- Closes the open tail end of a carrier's chassis, and lets warm air out of it without a fan.
- Datum: the ends of two upright chassis plates, and the floor.
- The plates' outer faces are 412 mm apart, powder coated; the cover goes on from behind.
- Tapped M5 holes in both outer faces, 15 mm ahead of the plates' ends, 275 and 415 mm above the floor.
- Below, a base cover's top is at 250 mm; above, the roof's lower end comes down to 440 mm.
- No load but handling; it comes off for service. Indoors, dusty.
- 80 a year.

The screws enter from the sides, so the cover is a U that slips over both plates: 2 mm S235, laser-cut and bent twice. The four screw holes are 5.5 mm.

Both the cover and the plates are coated, and a tight U would scrape or jam. I leave 0.4 mm on each side, 412.8 mm inside. The legs are 34 mm long, enough to carry the holes 15 mm ahead of the plates' ends with metal round them.

It spans 253 to 438 mm in height, clear of the base cover by 3 mm and of the roof by 2 mm. Warm air gathers at the top, so the vents are there: twelve slots of 90 × 5 mm in four rows, about 53 cm² in all. They are cut with the blank and cost only laser time.

CAD program (CadQuery, mm):

```python
"""Rear cover. Closes the chassis at the tail, and lets the warm air out

x runs across from midway between the two plates, y toward the tail, z up from the floor; the plates end at y = 510.
"""

import cadquery as cq

CLEAR = {3: 3.4, 4: 4.5, 5: 5.5, 6: 6.6, 8: 9, 10: 11}  # clearance holes, ISO 273
COAT_ROOM = 0.4  # room for the powder on both faces, where one bent piece goes over or into another
SPINE_X = 200
SPINE_T = 6
SPINE_END = 510
WAIST_X = SPINE_X + SPINE_T
COVER_T = 2
REAR_COVER_X, REAR_COVER_Z, REAR_COVER_LEG = WAIST_X + COAT_ROOM + COVER_T, (253, 438), 34
REAR_COVER_SCREWS = [(495, 275), (495, 415)]


def block(width, depth, radius):
    """A block from the legs' free ends toward the tail, with its two upright tail edges rounded."""
    return (
        cq.Workplane("XY", origin=(0, y - REAR_COVER_LEG, z0))
        .box(width, depth, z1 - z0, centered=(True, False, False))
        .edges("|Z and >Y")
        .fillet(radius)
    )


x, y = REAR_COVER_X, SPINE_END + 2 * COVER_T
z0, z1 = REAR_COVER_Z

cover = block(2 * x, REAR_COVER_LEG, 2 * COVER_T).cut(
    block(2 * (x - COVER_T), REAR_COVER_LEG - COVER_T, COVER_T)
)

screw_holes = (
    cq.Workplane("YZ")
    .pushPoints(REAR_COVER_SCREWS)
    .circle(CLEAR[5] / 2)
    .extrude(x, both=True)
)

vents = (
    cq.Workplane("XZ", origin=(0, y, z1 - 45))
    .rarray(110, 14, 3, 4)
    .slot2D(90, 5)
    .extrude(COVER_T)
)

result = cover.cut(screw_holes).cut(vents)
```
